We need an insulating holder for the AGV's two 48 V charging contacts, 300 a year.

The contacts are copper bars, 30 wide, 46 high and 12 thick, one above the other with their centres 58 mm apart. Each has two M6 threads 24 mm apart in height. A dock's sprung plungers press on them through an opening in the side panel, 42 wide and 126 high. A hand or a dropped key should not easily touch the copper, so set it at least 8 mm behind the panel.

The opening's middle is 27 mm behind a 5 mm steel bulkhead, which may be tapped. The panel comes off for service, so it can't carry the holder. A moving wheel unit begins 64 mm behind the bulkhead.

Each plunger pushes with about 50 N. The contact screws carry 20 A and must not work loose.

The holder insulates 48 V and takes light pushes, so I mill it from acetal; at 300 a year a mould would be slow to repay. It measures 54 x 140 x 40 mm. The 54 is twice 27, so the block touches the bulkhead while its middle faces the opening, and it stays 10 mm clear of the wheel unit.

The front has a pocket 22 mm deep. With 12 mm bars on its floor, the copper lies 10 mm below the block's face. The pocket is 44 x 128, 1 mm larger all round than the opening, and leaves 12 mm between the bars.

Four 10.2 mm holes run through the 18 mm floor. They take metal sleeves round the M6 screws, so the clamping force doesn't rest on plastic that creeps.

Two 5.5 mm cross holes, 110 mm apart, let long M5 screws pass through the solid part behind the pocket into the bulkhead.

The model, in CadQuery:

```python
"""Charging block, drawn on its back: the origin is the middle of its front face, behind the opening's middle; y is up on the vehicle, and z points out through the panel."""

import cadquery as cq

CHARGE_Y = -269
CHARGE_W = 42
CHARGE_H = 126
WEB_Y = 296
BLOCK_DEPTH, BLOCK_W, BLOCK_H, BLOCK_RECESS, BLOCK_R = 40, 2 * (WEB_Y + CHARGE_Y), 140, 22, 4
BLOCK_BOLTS = [(29, -55), (29, 55)]
CONTACT_Z = 29
CONTACT_PITCH = 24
CONTACT_HOLES = [(0, -CONTACT_PITCH / 2), (0, CONTACT_PITCH / 2)]
SLEEVE_HOLE = 10.2
CLEAR = {3: 3.4, 4: 4.5, 5: 5.5, 6: 6.6, 8: 9, 10: 11, 12: 13.5}

BLOCK_HOLES = [(x, y + way * CONTACT_Z) for way in (-1, 1) for x, y in CONTACT_HOLES]

recess = (
    cq.Workplane("XY")
    .rect(CHARGE_W + 2, CHARGE_H + 2)
    .extrude(-BLOCK_RECESS)
    .edges("|Z")
    .fillet(BLOCK_R + 1.5)
)
sleeves = cq.Workplane("XY").pushPoints(BLOCK_HOLES).circle(SLEEVE_HOLE / 2).extrude(-BLOCK_DEPTH)
bolts = (
    cq.Workplane("YZ")
    .pushPoints([(z, -depth) for depth, z in BLOCK_BOLTS])
    .circle(CLEAR[5] / 2)
    .extrude(BLOCK_W, both=True)
)

result = (
    cq.Workplane("XY")
    .rect(BLOCK_W, BLOCK_H)
    .extrude(-BLOCK_DEPTH)
    .cut(recess)
    .cut(sleeves)
    .cut(bolts)
)
```
